Under the strap of a mini quadcopter's battery tray, something has to hold an 18 g cell still in flight and in bumps, yet let a child slide it out. At its roof the strap's inside is 24.4 mm wide and 11.4 mm long in the sliding direction, the roof is 11 mm above the deck, and cells are 24 mm wide and 8 to 9 mm thick. It stays in the strap when the cell is changed, works in dry rooms, and is needed 20,000 times a year.

Between cell and roof there are 2 to 3 mm, depending on the cell. A hard spacer can't cover that range, so I use soft foam, 4 mm thick: a thick cell squeezes it by half and a thin one by a quarter. I estimate about 7 N of friction on the cell, or some 40 times its weight, to be tested.

The pad is 22 mm wide and 11 mm long, a little less than the strap's inside. A square edge would catch the cell as it comes in. Both edges are therefore bevelled at about 30°, down to 2 mm thick, with a 4 mm flat between. At its edge the pad hangs 9 mm above the deck, so a cell of usual thickness enters below it and wedges the foam up.

With the same section all along, it is simply cut to length from bevelled strip with an adhesive back, and needs no tool of its own.

The model, in build123d:

```python
"""Battery pad."""

from build123d import *

PAD_W, PAD_L, PAD_T = 22, 11, 4  # soft foam under the strap, squeezed by a quarter on a cell of 8 and by half on one of 9
PAD_FLAT, PAD_BEVEL = 4, 2  # the cell slides in under a 30 degree bevel


def pad_section():
    """Across the foam strip; its adhesive back lies on z = 0."""
    half = [(PAD_L / 2, 0), (PAD_L / 2, PAD_BEVEL - PAD_T), (PAD_FLAT / 2, -PAD_T)]
    return [*((-y, z) for y, z in half), *reversed(half)]


with BuildPart() as pad:
    with BuildSketch(Plane.YZ):
        Polygon(*pad_section(), align=None)
    extrude(amount=PAD_W / 2, both=True)

result = pad.part
```
